- Cools the top of a diffusion pump's body from outside.
- Datum: pump axis and height of the baffle's water loop; angles anticlockwise from that loop, seen from above.
- Water arrives from the loop's return end: 10 × 1.5 mm tube, level, pointing outward 152 mm from the axis and 15 mm to the clockwise side. The loop's other leg is 30 mm beside it.
- It leaves to the next coil, of the same tube: at 90°, 148 mm from the axis, 5.6 mm below the datum, running along the shell.
- Shell: 252 mm across up to 20 mm above the datum, 192 mm from 45 to 72 mm above.
- A backing hose rises at −45°, 166 mm from the axis. Keep 25 mm round its axis free.
- 2 l/min, 4 bar at most.
- 300 a year.

Both ends and the shell's two diameters are given; the path between them is the design. The coil is bent from one length of 304L tube, 10 × 1.5 mm, to match its neighbours.

- **Lower end:** the tube stands 17 mm off the shell, so a welder can work all round the joint.
- **Wide part:** one and a quarter turns, rising 25 mm a turn. They pass about 3 mm above the water loop's legs.
- **Step:** a half turn of 116 mm radius brings the tube from 131 to 101 mm from the axis without a tight bend.
- **Narrow part:** just over half a turn, level.
- **Way to the loop:** the tube leaves the shell, swings round the outside of the backing hose in a wide 200 mm bend and keeps 27 mm from the hose's axis. Two bends of 20 mm radius, twice the tube's diameter, then bring it down and back to the loop's end.

The model, in CadQuery:

```python
"""Top coil.

The origin is the middle of the lower end, with x along the tube and z up. The pump's axis stands at y = 148.15;
the water loop lies at z = 5.6, towards -x from that axis. LOOP_Z and LOOP_AZ are the loop's height and angle in
the pump's own frame, which serves only to work out the last stretch, from the wide bend to the loop.
"""

from math import atan2, ceil, cos, degrees, hypot, pi, radians, sin, sqrt, tan
import cadquery as cq

BULGE_R, NECK_R = 126, 96
WATER_D, WATER_WALL, WATER_BEND, JOINT_BEND = 10, 1.5, 20, 25
BRAZE_GAP, ROOT_GAP = 0.15, 0.1
STANDS_OFF = WATER_D / 2 + BRAZE_GAP
COIL_Z, COIL_FIRST, COIL_PITCH, COIL_QUARTERS = 199.5, 10.5, 25, 33
COIL_TOP = COIL_Z + COIL_FIRST + COIL_QUARTERS * COIL_PITCH / 4
BULGE_WRAP = 405  # degrees that the next coil down wraps round the shell; it ends a quarter turn past the baffle loop, where this one starts
LIFT, LIFT_ANGLE = 17, 40  # at the butt weld to the next coil the tube stands clear of the shell
COIL_EASE = 6  # length over which the pitch changes
LOOP_AZ = 45
LOOP_Z = 450
LOOP_R = 15
LINK_OUT = 212
RETURN_END = 152
X_AXIS, Z_AXIS = (1, 0, 0), (0, 0, 1)


def position(location):
    """The origin of a location."""
    return cq.Vector(*location.toTuple()[0])


def direction(location, x, z):
    """A unit vector given by its x and z parts in a location's own axes."""
    return (position(location * cq.Location((x, 0, z))) - position(location)).normalized()


def two_arcs(start, enters, end, leaves):
    """Two tangent arcs between two points with given directions."""
    chord, both = end - start, enters + leaves
    arm = chord.dot(chord) / (chord.dot(both) + sqrt(chord.dot(both) ** 2 + 2 * (1 - enters.dot(leaves)) * chord.dot(chord)))
    first = cq.Edge.makeTangentArc(start, enters, (start + end + (enters - leaves) * arm) * 0.5)
    return [first, cq.Edge.makeTangentArc(first.endPoint(), first.tangentAt(1), end)]


def centre_line(moves):
    """Edges and end of a tube that starts along x: ("FEED", length), ("TURN", angle), ("BEND", angle, radius, pitch)."""
    here, edges = cq.Location(), []
    for (word, *sizes), following in zip(moves, moves[1:] + moves[-1:]):
        if word == "TURN":
            here = here * cq.Location((0, 0, 0), X_AXIS, sizes[0])
        elif word == "FEED":
            start, here = here, here * cq.Location((sizes[0], 0, 0))
            edges.append(cq.Edge.makeLine(position(start), position(here)))
        else:
            angle, r, pitch = sizes
            slope, ease = pitch / (2 * pi * r), degrees(COIL_EASE / r)
            enters = edges[-1].tangentAt(1) if edges else cq.Vector(1, 0, slope).normalized()
            first = [ease] if abs(enters.dot(direction(here, 0, 1)) - slope) > 0.005 else []
            last = [ease] if pitch and following[0] != "BEND" else []
            parts = ceil(angle / 90)
            steps = first + [(angle - sum(first + last)) / parts] * parts + last
            for i, step in enumerate(steps, 1):
                start = here
                here = here * cq.Location((0, r, pitch * step / 360), Z_AXIS, step) * cq.Location((0, -r, 0))
                leaves = direction(here, 1, 0 if last and i == len(steps) else slope)
                edges += two_arcs(position(start), enters, position(here), leaves)
                enters = leaves
    return edges, here


def lifted_end(r):
    """A quarter turn that leaves the shell and ends level, with room all round for the welder."""
    angle, lever = radians(LIFT_ANGLE), r - JOINT_BEND
    away = (LIFT + lever * (1 - cos(angle))) / sin(angle)
    return [("BEND", 90 - LIFT_ANGLE, r, COIL_PITCH * 90 / (90 - LIFT_ANGLE)), ("FEED", away),
            ("BEND", LIFT_ANGLE, JOINT_BEND, 0), ("FEED", lever * sin(angle) - away * cos(angle) - ROOT_GAP / 2)]


def link(start):
    """Two bends that lead from the end of the top coil's wide bend down to the baffle loop's return leg."""
    x, y, z = position(cq.Location((0, 0, 0), Z_AXIS, -LOOP_AZ) * start).toTuple()
    across, down, lead = -LOOP_R - y, z - LOOP_Z, 36
    span, ahead = hypot(across, down), LINK_OUT - x - lead
    angle = atan2(span, ahead)
    first, second = WATER_BEND * tan(angle / 2), WATER_BEND / tan(angle / 2)
    return [("FEED", lead - first), ("TURN", -degrees(atan2(down, across))), ("BEND", degrees(angle), WATER_BEND, 0),
            ("FEED", hypot(span, ahead) - first - second), ("BEND", 180 - degrees(angle), WATER_BEND, 0),
            ("FEED", LINK_OUT - second - RETURN_END - ROOT_GAP)]


HIGH_R, NECK_COIL_R = (r + STANDS_OFF for r in (BULGE_R, NECK_R))
EAVES_R = (HIGH_R + NECK_COIL_R) / 2
AT_BULGE_COIL = cq.Location((-ROOT_GAP / 2, HIGH_R + LIFT, COIL_TOP), Z_AXIS, 180)
AT_TOP_COIL = cq.Location((0, 0, COIL_PITCH * BULGE_WRAP / 360), Z_AXIS, BULGE_WRAP) * AT_BULGE_COIL
TOP_COIL = [*lifted_end(HIGH_R)[::-1], ("BEND", 405, HIGH_R, COIL_PITCH), ("BEND", 180, EAVES_R, 36), ("BEND", 195, NECK_COIL_R, 0),
            ("FEED", 70), ("BEND", 30, 200, 0)]
TOP_COIL += link(AT_TOP_COIL * centre_line(TOP_COIL)[1])

edges = centre_line(TOP_COIL)[0]
path = cq.Wire.assembleEdges(edges)
rims = [
    [cq.Wire.makeCircle(r, point, along) for r in (WATER_D / 2, WATER_D / 2 - WATER_WALL)]
    for point, along in (
        (edges[0].startPoint(), edges[0].tangentAt(0)),
        (edges[-1].endPoint(), edges[-1].tangentAt(1)),
    )
]
ends = [cq.Face.makeFromWires(outer, [inner]) for outer, inner in rims]
walls = [face for rim in rims[0] for face in cq.Solid.sweep(rim, [], path, False).Faces()]

result = cq.Workplane(obj=cq.Solid.makeSolid(cq.Shell.makeShell([*walls, *ends])))
```
